On the nose of a patrol drone, a camera and two spot lamps must look forward from a flat 2 mm panel, in rain and ash. From the middle of the 8 mm hole for the camera's lead, the panel has 3.4 mm lead holes at 27.5 mm to each side, one behind each lamp, and 3.4 mm holes at 14.5 mm to each side and 10 mm up for M3 screws from behind, which enter 4 mm. The camera is 19 x 19 mm and 15 mm deep with a 12 mm lens that ends 19 mm from its back; the lamps are 16 mm in diameter and 15 mm long with domed fronts. We need 150 housings a year.

One body for three devices, with pockets from both sides, would need a costly mould; 150 a year are better sintered from PA12 powder.

The housing is 18 mm deep and 76 mm wide. The camera goes in from behind, into a 19.4 mm square pocket 16 mm deep, and a 2 mm pad of soft foam, with a hole for the lead, goes in after it. The 2 mm front wall and the panel trap them without screws, and the lens looks out through a 12.4 mm hole. A pocket just as deep as the camera wouldn't hold it surely: sintering keeps to about ±0.3 mm, so the camera would either hold the housing off the panel or rattle and blur the picture. The deeper pocket leaves 0.7 to 1.3 mm behind the camera, so the pad is always squeezed and presses the camera against the front wall. Nothing seals the gap round the lens, so a spray test must show whether rain gets in.

The lamps are glued from the front into 16.3 mm bores, 12 mm deep, and stand out by 3 mm. The wall round them is 2.35 mm. Behind the bores a 6 x 6 mm channel leads their wires to the panel's holes.

Two 4 mm holes, 7 mm deep, take hot-set M3 inserts, since threads cut in nylon would wear with service.

The part in CadQuery (millimetres):

```python
"""Camera housing. Its back on z = 0, looking along z."""

import cadquery as cq

CAMERA_L = 18
CAMERA_BODY = (40, 30)
SPOT_X = 27.5
SPOT_D = 16
CAMERA_SCREWS = [(-14.5, 10), (14.5, 10)]
STAND = (True, True, False)
SIDES = (-1, 1)


def both_sides(points):
    """A symmetric outline from its right half."""
    return [*points, *[(-x, y) for x, y in reversed(points) if x]]


SPOTS = [(side * SPOT_X, 0) for side in SIDES]

w, h = CAMERA_BODY
housing = (
    cq.Workplane("XY")
    .polyline(both_sides([(w / 2, 1 - h / 2), (w / 2 + 8, 4), (w / 2 - 2, h / 2 + 2)]))
    .close()
    .extrude(CAMERA_L)
    .edges("|Z")
    .fillet(3)
    .union(cq.Workplane("XY").pushPoints(SPOTS).circle(SPOT_D / 2 + 2.5).extrude(CAMERA_L))
    .cut(cq.Workplane("XY", origin=(0, 0, CAMERA_L)).pushPoints(SPOTS).circle((SPOT_D + 0.3) / 2).extrude(-12))
    .cut(cq.Workplane("XY").box(19.4, 19.4, CAMERA_L - 2, centered=STAND))  # a 19 mm camera, 15 deep, and 1 mm for the squeezed foam behind it
    .cut(cq.Workplane("XY").box(2 * SPOT_X + 6, 6, CAMERA_L - 12, centered=STAND))  # the lamps' leads
    .cut(cq.Workplane("XY").circle(6.2).extrude(CAMERA_L))
    .cut(cq.Workplane("XY").pushPoints(CAMERA_SCREWS).circle(4 / 2).extrude(7))
)

result = housing
```
